- Carries a servo motor's rotor and drives a reducer: 22 N m both ways, 3,000 rpm.
- Datum: flange face, plus toward the tip.
- Reducer sleeve: DIN 5480, 25 x 0.6 x 30 x 40, tooth gaps 1.14, gripping from +25 to +55.
- A guide cap sits on the tip at +58: 9.95 spigot, 2 long, and an M6 screw.
- Front bearing, bore 25: +0.5 to -14.5, put on from the tip.
- Brake hub, bore 28: -15 to -62, key 8 x 7 x 20.
- Rotor core with end plates, bore 32: -76 to -148, put on from the rear, key 4 x 4 x 45.
- Rear bearing, bore 20: -152 to -166, held by a circlip.
- Resolver, bore 12.7: -171 to -197, then an M12 x 1 nut, 6 thick.
- A 9 mm socket must turn the rear end against 22 N m.

Parts arrive from both ends, so the diameters fall both ways from a 38 mm collar between -62 and -76, which stops the brake hub and the rotor core.

Torque hardly matters at the spline: 16 x 22,000/(π x 23.6³) = 9 MPa at its root. The rear hexagon is the hard-worked spot, with about 154 MPa taken as a 9 mm bar. That and the wear on the spline call for 42CrMo4, with the spline induction hardened.

It is turned on centres and its seats are ground: 25.01 and 20.01 for the bearings, 32.05 to press into the core. The 28 seat begins at -15.5, half a millimetre inside the hub, so the bearing is stopped by the hub, across a thin shim, and not by the shaft's step.

The teeth are 1.11 thick, for 0.03 of play. They are full to +23 and run out at the cutter's radius. At 24.88 over the teeth, the front bearing passes them.

The model, in CadQuery:

```python
"""Shaft."""

import math
import cadquery as cq

LEAD_IN = 0.5  # chamfer on bores, spigots and shaft steps
SEAM_Z = -17  # front shield to housing
PITCH = {3: 0.5, 4: 0.7, 5: 0.8, 6: 1, 12: 1, 20: 1.5}
HOUSING_L = 184
HOUSING_END_Z = SEAM_Z - HOUSING_L
REAR_SEAT_L = 10
REAR_SHIELD_Z = HOUSING_END_Z + REAR_SEAT_L  # the floor on which the rear shield's rim and ears bear
REAR_BEARING = (20, 47, 14)  # 6204-2RS
REAR_BEARING_Z = -152  # its front face
RESOLVER_FLOOR = 20
STACK_Z = -82
STACK_L = 60
STACK_END_Z, STACK_MID_Z = STACK_Z - STACK_L, STACK_Z - STACK_L / 2
CORE_BORE = 32
CORE_KEY = (4, 4, 45, 2.5)
PLATE_T = 6
SHAFT_TIP_Z, SHAFT_CHAMFER = 58, 1
SPLINE_D, SPLINE_MODULE, SPLINE_TEETH, SPLINE_ANGLE, SPLINE_ROOT_D = 24.88, 0.6, 40, 30, 23.62  # DIN 5480 W25 x 0.6 x 30 x 40
SPLINE_TOOTH = 1.11  # on the pitch circle: 0.03 of play in the hub's 1.14
SPLINE_END_Z, RUN_OUT_R = 23, 18  # from here the gaps fade into the plain neck, at the hob's radius
JOURNAL_D, JOURNAL_Z = 25.01, 2  # m5
HUB_SEAT_D, HUB_SEAT_Z = 27.99, -15.5
COLLAR_D, COLLAR_Z = 38, -62
CORE_SEAT_D, CORE_SEAT_Z = 32.05, STACK_Z + PLATE_T
SHOULDER_D, SHOULDER_Z = 26, STACK_END_Z - PLATE_T - 1
REAR_JOURNAL_D = 20.01  # k5
CIRCLIP_GROOVE_D, CIRCLIP_GROOVE_W = 19, 1.3  # DIN 471
CIRCLIP_Z = REAR_BEARING_Z - REAR_BEARING[2]
RESOLVER_Z = REAR_SHIELD_Z + RESOLVER_FLOOR
RESOLVER_SHAFT_D = 12.68
RELIEF_D, RELIEF_Z, RELIEF_W = 10.5, -194, 2.5  # ends the M12 x 1 thread
THREAD_END_Z, SHAFT_END_Z, CENTRE_D = -204.5, -212.5, 4  # the rear end and its centre hole
HEXAGON, HEXAGON_D = 9, 10.2  # ISO 691 socket 9, to turn a dead axis against the brake; its corners pass the nut
BRAKE_KEY, KEY_Z = (8, 7, 20, 4), -42  # DIN 6885 A: width, height, length, depth in the shaft
TIP_BORE, TIP_BORE_L, TIP_TAP, TIP_DRILL = 10, 3, 18, 22
BRAKE_HUB_BORE = 28


def polar(radius, angle):
    return radius * math.cos(math.radians(angle)), radius * math.sin(math.radians(angle))


def turned(*corners):
    """A round piece about the z axis, from the (radius, z) corners of half its section."""
    return cq.Workplane("XZ").polyline(corners).close().revolve(360, (0, 0, 0), (0, 1, 0))


def tapped(d, tap_depth, drill_depth):
    """A blind tapped hole that ends in the drill's point, from z = 0 down."""
    drill = d - PITCH[d]
    return turned((0, 0), (d / 2, 0), (d / 2, -tap_depth), (drill / 2, -tap_depth), (drill / 2, -drill_depth), (0, -drill_depth - 0.18 * drill))


def spline_flank(r, side):
    """The point at radius r on one side of the gap that lies along +x."""
    pitch_r, angle = SPLINE_MODULE * SPLINE_TEETH / 2, math.radians(SPLINE_ANGLE)
    at_r = math.acos(pitch_r * math.cos(angle) / r)
    return polar(r, side * math.degrees(math.pi / SPLINE_TEETH - SPLINE_TOOTH / (2 * pitch_r) - math.tan(angle) + angle + math.tan(at_r) - at_r))


def spline_gap():
    """The room between two involute teeth, with its run-out."""
    root, top = SPLINE_ROOT_D / 2, SPLINE_D / 2 + 0.1
    middle = (root + top) / 2
    section = (
        cq.Sketch()
        .arc(spline_flank(root, -1), spline_flank(middle, -1), spline_flank(top, -1))
        .segment(spline_flank(top, 1))
        .arc(spline_flank(middle, 1), spline_flank(root, 1))
        .close()
        .assemble()
    )
    start = (0, 0, SPLINE_END_Z)
    gap = cq.Workplane("XY", origin=start).placeSketch(section).extrude(SHAFT_TIP_Z - SPLINE_END_Z + 1)
    run_out = (
        cq.Workplane("XY", origin=start)
        .placeSketch(section)
        .revolve(20, (root + RUN_OUT_R, 0, 0), (root + RUN_OUT_R, -1, 0))
    )
    return gap.union(run_out)


def shaft_steps():
    """Diameter, front and rear end of each step, from the tip back."""
    starts = [(SPLINE_D, SHAFT_TIP_Z), (JOURNAL_D, JOURNAL_Z), (HUB_SEAT_D, HUB_SEAT_Z), (COLLAR_D, COLLAR_Z), (CORE_SEAT_D, CORE_SEAT_Z), (SHOULDER_D, SHOULDER_Z),
              (REAR_JOURNAL_D, REAR_BEARING_Z), (RESOLVER_SHAFT_D, RESOLVER_Z), (RELIEF_D, RELIEF_Z), (12, RELIEF_Z - RELIEF_W), (HEXAGON_D, THREAD_END_Z), (0, SHAFT_END_Z)]
    return [(d, front, rear) for (d, front), (_, rear) in zip(starts, starts[1:])]


SHAFT_LEAD_INS = [(HUB_SEAT_D, HUB_SEAT_Z), (COLLAR_D, COLLAR_Z), (CORE_SEAT_D, SHOULDER_Z), (REAR_JOURNAL_D, RESOLVER_Z), (RESOLVER_SHAFT_D, RELIEF_Z), (12, THREAD_END_Z)]
KEYWAYS = [(BRAKE_KEY, BRAKE_HUB_BORE, KEY_Z), (CORE_KEY, CORE_BORE, STACK_MID_Z)]


def at(places):
    """Picks the round edges with the given (diameter, z)."""
    return lambda e: e.geomType() == "CIRCLE" and any(
        abs(e.radius() - d / 2) < 1e-4 and abs(e.Center().z - z) < 1e-4 for d, z in places
    )


shaft = turned((0, SHAFT_TIP_Z), *[(d / 2, z) for d, front, rear in shaft_steps() for z in (front, rear)], (0, SHAFT_END_Z))
shaft = shaft.edges().filter(at([(SPLINE_D, SHAFT_TIP_Z), (HEXAGON_D, SHAFT_END_Z)])).chamfer(SHAFT_CHAMFER)
shaft = shaft.edges().filter(at(SHAFT_LEAD_INS)).chamfer(LEAD_IN)

circlip_groove = (
    cq.Workplane("XY", origin=(0, 0, CIRCLIP_Z - CIRCLIP_GROOVE_W))
    .circle(SHOULDER_D / 2)
    .circle(CIRCLIP_GROOVE_D / 2)
    .extrude(CIRCLIP_GROOVE_W)
)
shaft = shaft.cut(circlip_groove)

for (width, height, length, depth), seat, z in KEYWAYS:
    keyway = cq.Workplane("XZ", origin=(0, seat / 2 - depth, z)).slot2D(length, width, 90).extrude(-height)
    shaft = shaft.cut(keyway)

around_hexagon = (
    cq.Workplane("XY", origin=(0, 0, SHAFT_END_Z))
    .circle(HEXAGON)
    .polygon(6, HEXAGON / math.cos(math.pi / 6))
    .extrude(THREAD_END_Z - SHAFT_END_Z)
)
shaft = shaft.cut(around_hexagon)

shaft = shaft.faces(">Z").workplane(origin=(0, 0, SHAFT_TIP_Z)).cskHole(TIP_BORE, TIP_BORE + 2 * LEAD_IN, 60, TIP_BORE_L)
shaft = shaft.cut(tapped(6, TIP_TAP, TIP_DRILL).translate((0, 0, SHAFT_TIP_Z)))
shaft = shaft.cut(turned((0, SHAFT_END_Z), (CENTRE_D / 2, SHAFT_END_Z), (0, SHAFT_END_Z + CENTRE_D / 2 * math.sqrt(3))))

gap = spline_gap()
gaps = [gap.rotate((0, 0, 0), (0, 0, 1), i * 360 / SPLINE_TEETH).val() for i in range(SPLINE_TEETH)]
shaft = shaft.cut(cq.Workplane("XY").newObject(gaps))

result = shaft
```
